When a mechanic takes the control links off our helicopter's head, nothing holds up the swashplate, about 0.1 kg, and it slides down the mast. Design a stop for it.

Heights are from the ground. The mast is ground to 9.95 mm from 340 up to its top at 426, and a spherical bearing slides on that surface, so it mustn't be scratched. The bearing's lower face is flat, 13.2 mm across outside, and never goes below 360 in flight. The stop should catch that face no lower than 352, because a guide roller whose axis is 3.5 mm lower can leave its slot by a hole centred at 345. The space round the mast inside the swashplate is 16.8 mm wide, and opens to 18.2 mm at its lower end, 11 mm below the bearing's centre. It tilts with the swashplate about that centre, up to 12 degrees in flight. The guide roller runs 53 mm from the mast's axis.

The stop turns with the mast at 1,300 rpm. One per aircraft, 40 a year.

A plain ring pushed on the mast is enough to hold 0.1 kg. It has to pass 74 mm of ground surface on its way down, so I turn it from acetal, which is far softer than a steel mast and won't score it.

The bore is 9.88 mm, 0.07 mm smaller than the mast, so the ring grips by its own stretch. It needs no set screw, which would mark the mast and unbalance it.

The ring is 12 mm across. That lies within the bearing's 13.2 mm face, so it touches only the inner ball, and with the swashplate level it leaves 2.4 mm to the 16.8 mm space round it. At 12 degrees of tilt the lower end of that space comes within 9.1 cos 12° - 11 sin 12° = 6.6 mm of the mast's axis, which still leaves 0.6 mm. It is 3 mm thick. Set with its top at 355, it is 5 mm clear of the lowest working position and catches the swashplate 3 mm above the limit.

That keeps the roller from the hole only while the swashplate is level. With the links off it can tip, and 7 degrees down on the roller's side lowers the roller by 53 tan 7° = 6.5 mm, from 351.5 to the hole at 345. The ring can't prevent this, so the mechanic must see that the roller is in its slot before the links go back on.

The model, in CadQuery:

```python
"""Mast collar. z = 0 is its lower face, which sits 352 mm above the ground."""

import cadquery as cq

SLIDE_D = 9.95

result = (
    cq.Workplane("XY")
    .circle(6)
    .circle(SLIDE_D / 2 - 0.035)
    .extrude(3)
)
```
